- Carries a feeder bowl on three leaf-spring banks and swings with it, 0.25° each way at about 85 Hz.
- Datum: the bowl's axis, and the underside of its pan, which lies on this part.
- Banks at -95°, 25° and 145°. Each ends in a flat seat 9 below the datum, 26 wide about radius 88, reaching 14 clockwise and 28 anticlockwise of the bank's radius. It has two M5 threads, at radii 82 and 94, 19 anticlockwise.
- Leaves and screw heads hang beside the seats, from radius 74 outward and to 25 clockwise.
- A magnet's armature, 76 × 44, meets this part 33 below the datum; its length lies along 0°, and so do its M6 screws, 26 either side of the axis.
- The pan is held by an M10 stud on the axis and M6 screws at radius 70, midway between banks.
- What swings should be light; the base is heavy.
- 150 a year.

Everything here swings, so mass counts. In aluminium 6061-T6 this piece weighs about 2.6 kg; in steel it would be 7.5.

The armature's and pan's faces lie 33 mm apart, so I start from a 210 mm disc of that thickness, milled from plate. Three pockets from below, 24 mm deep, make room for the spring banks and leave 9 mm above them. Countersunk M5 screws go down through that web into the seats, with their heads flush under the pan.

Each pocket begins at radius 70, 4 mm inside the leaves, and is open at the rim. It reaches 32 mm anticlockwise, 4 past the seat, and 48 clockwise, which leaves 23 mm free in front of the screw heads. Its corners are R7.

The middle and the three lobes between the pockets keep the full 33 mm. That is where the M10 stud, 22 mm deep, the pan's M6 screws and the armature's screws find their thread. The disc is powder coated, with its threads, its countersinks and the faces under seats, armature and pan masked: a coat there would creep, and the screws would lose their grip.

The model, in build123d:

```python
"""Drive crown, about the bowl's axis; the pan's underside is at z = 160."""

import math
from build123d import *

RIGHT = (1, 0, 0)
BACK = (0, 1, 0)
UP = (0, 0, 1)
DOWN = (0, 0, -1)
ADD = Mode.ADD
CUT = Mode.SUBTRACT


def both(half, middle=0):
    return middle - half, middle + half


def grid(us, vs):
    return [(u, v) for u in us for v in vs]


def polar(radius, degrees):
    return radius * math.cos(math.radians(degrees)), radius * math.sin(math.radians(degrees))


PITCH = {3: 0.5, 4: 0.7, 5: 0.8, 6: 1, 8: 1.25, 10: 1.5, 12: 1.75}
CLEARANCE = {3: 3.4, 4: 4.5, 5: 5.5, 6: 6.6, 8: 9, 10: 11, 12: 13.5}
CROWN_D, CROWN_Z = 210, (127, 160)
BANKS = (-95, 25, 145)
BANK_R = 88
BANK_Z = 106
SEAT_H = 24
SEAT_SCREW = -19
ARMATURE_SCREWS = grid(both(26), [0])
PAN_SCREWS = [polar(70, bank + 60) for bank in BANKS]  # these hold the pan


def at(way, level, spots):
    """Places on the face at level that looks along way; spots are in the two other axes."""
    k = [abs(v) for v in way].index(1)
    return [Plane(origin=(*spot[:k], level, *spot[k:]), z_dir=way).location for spot in spots]


def outline(corners):
    """A closed sketch through corners (u, v) or (u, v, fillet radius)."""
    with BuildSketch(mode=Mode.PRIVATE) as sketch:
        with BuildLine():
            Polyline([corner[:2] for corner in corners], close=True)
        make_face()
        for u, v, *radius in corners:
            if radius:
                fillet(sketch.vertices().sort_by_distance((u, v, 0))[0], radius[0])
    return sketch.sketch


def rectangle(us, vs, *radius):
    return [(us[0], vs[0], *radius), (us[1], vs[0], *radius), (us[1], vs[1], *radius), (us[0], vs[1], *radius)]


def prism(axis, limits, section, mode=ADD):
    """Extrudes a sketch, or a list of corners, between two levels of axis; the sketch lies in the two other axes."""
    plane = {"x": Plane.YZ.offset(min(limits)), "y": Plane.XZ.offset(-min(limits)), "z": Plane.XY.offset(min(limits))}[axis]
    sketch = outline(section) if isinstance(section, list) else section
    extrude(plane * sketch, abs(limits[1] - limits[0]), dir={"x": RIGHT, "y": BACK, "z": UP}[axis], mode=mode)


def turned(profile, places=(Location(),), mode=ADD):
    """Revolves (radius, height) corners about the axis of each place."""
    with BuildPart(mode=Mode.PRIVATE) as shape:
        revolve(Plane.XZ * outline(profile), Axis.Z)
    with Locations(*places):
        add(shape.part, mode=mode)


def rounds(places, d, length, mode=ADD):
    """Cylinders that stand on the places, or hang under them if length is negative."""
    with Locations(*places):
        Cylinder(d / 2, abs(length), align=(Align.CENTER, Align.CENTER, Align.MIN if length > 0 else Align.MAX), mode=mode)


def tapped(places, size, depth, pitch=None):
    """A blind thread, drilled three pitches deeper."""
    pitch = pitch or PITCH[size]
    core, floor = round(size - pitch + 0.01, 1) / 2, -depth - 3 * pitch
    turned([(0, 0), (size / 2, 0), (size / 2, -depth), (core, -depth), (core, floor), (0, floor)], places, CUT)


def countersunk(places, size, depth):
    hole, head = CLEARANCE[size] / 2, 1.12 * size
    turned([(0, 0), (head, 0), (hole, hole - head), (hole, -depth), (0, -depth)], places, CUT)


SEATS = [Rot(0, 0, a) * Pos(BANK_R, 0, BANK_Z) for a in BANKS]
UPPER_SEATS = [seat * Rot(180, 0, 0) for seat in SEATS]
SEAT_SCREWS = grid(both(6), [SEAT_SCREW])


def seat_spots(seats):
    return [tuple((seat * Pos(spot)).position)[:2] for seat in seats for spot in SEAT_SCREWS]


with BuildPart() as crown:
    rounds(at(UP, CROWN_Z[0], [(0, 0)]), CROWN_D, CROWN_Z[1] - CROWN_Z[0])
    for bank in BANKS:
        prism("z", (CROWN_Z[0], CROWN_Z[0] + SEAT_H), Rot(0, 0, bank) * outline(rectangle((BANK_R - 18, CROWN_D), (-48, 32), 7)), CUT)
    countersunk(at(UP, CROWN_Z[1], seat_spots(UPPER_SEATS)), 5, CROWN_Z[1] - CROWN_Z[0] - SEAT_H)
    tapped(at(DOWN, CROWN_Z[0], ARMATURE_SCREWS), 6, 15)
    tapped(at(UP, CROWN_Z[1], [(0, 0)]), 10, 22)
    tapped(at(UP, CROWN_Z[1], PAN_SCREWS), 6, 14)

result = crown.part
```
